- Conducts heat across a joint in a vacuum plasma source. One lies under a ceramic insulator, against the electrode; one lies above it, against a water-cooled floor.
- Datum: source axis; x right, y back.
- Faces: electrode 128 mm across, insulator 132 mm, floor 134.8 mm. An earthed can of 135 mm bore surrounds them.
- O-rings of 2.5 mm cord cross each joint in grooves 1.4 mm deep. The grooves' outer diameters are 26.2 mm at (0, 0) and (22, −24), and 20.2 mm at (−26, 30). The rings need 20 to 28% squeeze.
- Eight screw holes in the electrode vent upward through 1.5 mm holes on a 59 mm radius, every 45° from x.
- Heat: 250 W. Clamping force: about 5.7 kN cold.
- Twenty a year.

In vacuum, hard flat faces touch at few points and pass little heat. A soft sheet fills the gaps, so I use flexible graphite, taped down and routed; 20 a year don't pay for a die.

- **Thickness, 0.5 mm:** with the 1.4 mm groove it leaves the O-ring 1.9 mm, a squeeze of (2.5 − 1.9) / 2.5 = 24%.
- **Diameter, 126 mm:** the edge stays 1 mm inside the electrode's rim, so no graphite stands out toward the earthed can.
- **Three round holes:** they match the grooves' outer diameters, so the rings seal on the hard faces and not on graphite.
- **Eight radial slots, 3 mm wide:** they run out through the rim and let the screw holes pump out. Only the lower foil needs them, but one pattern serves both places.

I estimate 3.7 W/K for the whole path to the floor, so 250 W needs 250 / 3.7 = 68 K. That is still to be tested.

The model, in OpenSCAD:

```openscad
// Heat foil. One on each side of the insulator carries the electrode's 250 W to the cooled floor: about 3.7 W/K in all, 85 C at the seals

$fn = 96;

ELECTRODE_D = 128;
FOIL_D = ELECTRODE_D - 2;
FOIL_T = 0.5;
FOIL_VENT = [12, 3];
STEM_AT = [22, -24];
GAS_AT = [-26, 30];

SHOWER_SCREWS = [for (a = [0:45:315]) [59, a]];  // radius, angle
DRAW_POINTS = [STEM_AT, [0, 0]];  // the stem, and the bolt in the middle
SOURCE_SEALS = [for (at = DRAW_POINTS) [26.2, at], [20.2, GAS_AT]];  // outer diameter, centre

module slot(length, width) {
    hull()
        for (side = [-1, 1])
            translate([side * (length - width) / 2, 0])
                circle(d = width);
}

linear_extrude(FOIL_T)
    difference() {
        circle(d = FOIL_D, $fn = 360);
        for (seal = SOURCE_SEALS)
            translate(seal[1])
                circle(d = seal[0]);
        for (screw = SHOWER_SCREWS)
            rotate(screw[1])
                translate([screw[0], 0])
                    slot(FOIL_VENT[0], FOIL_VENT[1]);  // the screws' holes vent through these
    }
```
